- Blades, back plate and hub of a small suction fan: 25,000 rpm, anticlockwise seen from above, about 4,500 Pa in the wheel, 0.022 N m. Damp air.
- Datum: the shoulder of the motor's shaft, which points down.
- Below it the shaft is 4 mm across for 6.7 mm, with a flat 1.5 mm from its axis, then M3 for a washer and nut.
- A shroud ring, 70 mm outside with a 29.2 mm eye, is welded to the blades afterwards. Its upper face is 9.5 mm below the datum, and it can have locating grooves 0.4 mm deep.
- Air enters from below through the eye.
- The casing's ceiling is 2 mm above the datum and its wall at least 37 mm from the axis. The heads of the motor's three screws, 5.6 mm across on a 25 mm circle, hang from the ceiling to 0.4 mm below the datum.
- The finished wheel is balanced on the motor's shaft.
- Yearly need: 60,000.

At 25,000 rpm the 70 mm rim moves at 92 m/s. A free ring of glass-filled PBT would see 1,530 x 92² = 13 MPa, well within its strength, and the material hardly swells in damp air. It is moulded with gates round the hub, so that it shrinks evenly and comes out round.

Nine backward-curved blades stand on a 1.6 mm plate. They are 6.9 mm high: 6.5 mm for the air and 0.4 mm to enter the shroud's grooves, which centre the two pieces for welding. Their roots are rounded by 0.5 mm.

The hub's bore is 3.97 mm with a flat, a light press that takes out the play. The hub is 7 mm long, slightly more than the plain part of the shaft, so the nut clamps it against the shoulder.

A ring 0.8 mm high near the rim, on the plate's back, is stock for balancing; material can be trimmed there without touching the plate.

The model, in CadQuery:

```python
"""Impeller. z points up, and the brief's datum, the shoulder of the motor's shaft, lies at z = 52."""

import math
import cadquery as cq

DRAFT = 0.7
ROOT_R = 0.5
IMPELLER_R, EYE_R, SHROUD_Z, SHROUD_T, PLATE_Z, PLATE_T, BLADES = 35, 14.6, 41, 1.5, 49, 1.6, 9
IMPELLER_HUB = (45, 52)
IMPELLER_BORE = 3.97
BALANCE_RING = (31, 33.5, 0.8)


def polar(radius, angle):
    return cq.Vector(radius * math.cos(math.radians(angle)), radius * math.sin(math.radians(angle)), 0)


def spaced(count, first=0):
    return [first + k * 360 / count for k in range(count)]


def turned(points):
    """An (r, z) outline revolved about the z axis."""
    return cq.Workplane("XZ").polyline(points).close().revolve(360, (0, 0, 0), (0, 1, 0))


def blade(thickness, root, tip, lean=DRAFT):
    """One backward-curved blade, with draft from root to tip and round ends."""
    start, middle, end = polar(EYE_R + 1.8, 0), polar(25, -32), polar(IMPELLER_R - 1.2, -54)
    line = cq.Edge.makeThreePointArc(start, middle, end)
    centre, radius = line.arcCenter(), line.radius()
    wide = thickness / 2
    narrow = wide - abs(tip - root) * math.tan(math.radians(lean))

    def upright(point):
        """The plane across the blade at a point of its line, x outward from the arc's centre and y up."""
        outward = point - centre
        return cq.Workplane(cq.Plane(point, outward, outward.cross(cq.Vector(0, 0, 1))))

    section = [(-wide, root), (wide, root), (narrow, tip), (-narrow, tip)]
    half = [(0, root), (wide, root), (narrow, tip), (0, tip)]
    sweep = math.degrees(line.Length() / radius)
    body = upright(start).polyline(section).close().revolve(sweep, (-radius, 1, 0), (-radius, 0, 0))
    inner_end = upright(start).polyline(half).close().revolve(180, (0, 0, 0), (0, 1, 0))
    outer_end = upright(end).polyline(half).close().revolve(180, (0, 1, 0), (0, 0, 0))
    return body.union(inner_end).union(outer_end)


def balance_ring(face, way):
    """Stock for balancing: on the motor's shaft, the welded wheel is trimmed in two planes to G 6.3, here and at a like ring on the shroud's underside; the cuts are left out"""
    inner, outer, height = BALANCE_RING
    return turned([(inner, face), (outer, face), (outer - 0.2, face + way * height), (inner + 0.2, face + way * height)])


low, high = IMPELLER_HUB
impeller = (
    cq.Workplane("XY", origin=(0, 0, PLATE_Z))
    .circle(IMPELLER_R)
    .extrude(PLATE_T)
    .union(turned([(0, low), (4, low), (4.2, PLATE_Z - 1.5), (5.7, PLATE_Z), (4.5, PLATE_Z + PLATE_T), (4.4, high), (0, high)]))
)

vane = blade(1.3, PLATE_Z, SHROUD_Z + SHROUD_T - 0.4)
for angle in spaced(BLADES):
    impeller = impeller.union(vane.rotate((0, 0, 0), (0, 0, 1), angle))
impeller = impeller.union(balance_ring(PLATE_Z + PLATE_T, 1))

# the roots of the blades and the hub, without the plate's rim
inside = IMPELLER_R - 0.1
impeller = impeller.edges(
    cq.selectors.BoxSelector((-inside, -inside, PLATE_Z - 0.01), (inside, inside, PLATE_Z + 0.01), boundingbox=True)
).fillet(ROOT_R)

bore = (
    cq.Workplane("XY", origin=(0, 0, low))
    .circle(IMPELLER_BORE / 2)
    .extrude(high - low)
    .intersect(cq.Workplane("XY", origin=(-3, -3, low)).box(4.5, 6, high - low, centered=False))
)
impeller = impeller.cut(bore)  # a light press, so that it runs true

result = impeller
```
